Goods on a raised pallet must not slide back into the mast. This part is the guard that stops them, on top of the fork carriage of a 1,000 kg stacker.

Heights are from the fork tops. The carriage plate below is steel, 25 mm thick and 740 mm wide, and its straight top edge is at 249 mm. The guard should protect to at least 430 mm and stand on that edge.

Toward the load, stay behind the carriage plate's front face, so that a pallet never touches the guard first. Toward the mast, stay flush with the plate's rear face: the mast passes close behind. Allow 1 kN pushing back at the top edge. The truck has a mass limit and works indoors. One per truck, 400 a year.

A flat plate does the whole job: 740 mm wide like the carriage, 230 mm high and 10 mm thick, reaching 479 mm above the forks. It is laser-cut from S355 and welded along the carriage plate's top edge.

It stands flush with the carriage's rear face. Being 10 mm thick on a 25 mm edge, it sits 15 mm behind the front face, so the pallet can't reach it and there is a ledge for the weld.

With 1 kN at the top the foot sees 230 N m, which is 19 MPa over the full width. The plate weighs 13 kg; a 25 mm one, carried up from the carriage, would weigh 33. The upper corners have a 15 mm radius. It has no openings, so small goods can't fall through either.

The model, in build123d:

```python
"""Backrest, drawn lying flat: y is its height, counted from 81 mm below the fork tops, and z runs from its rear face toward the load."""

from functools import cache
from build123d import *

CARRIAGE_HALF = 370
CARRIAGE_TOP = 330
BACKREST_T = 10
BACKREST_TOP = 560


def outline(points, plane=Plane.XY):
    """A closed sketch through the points; a third number rounds that corner."""
    area = sum(a[0] * b[1] - b[0] * a[1] for a, b in zip(points, [*points[1:], points[0]]))
    with BuildSketch(plane) as sketch:
        Polygon(*[p[:2] for p in (points if area > 0 else points[::-1])], align=None)
        for u, v, radius in (p for p in points if len(p) > 2 and p[2]):
            fillet(sketch.vertices().sort_by_distance((u, v, 0))[0], radius)
    return sketch.sketch


def across_u(half):
    return [*half, *[(-u, v, *r) for u, v, *r in half[::-1]]]


def prism(points, thickness, plane=Plane.XY, mode=Mode.ADD):
    extrude(outline(points, plane), thickness, dir=plane.z_dir, mode=mode)


@cache
def make_backrest():
    with BuildPart() as part:
        prism(across_u([(CARRIAGE_HALF, CARRIAGE_TOP), (CARRIAGE_HALF, BACKREST_TOP, 15)]), BACKREST_T)
    return part.part


result = make_backrest()
```
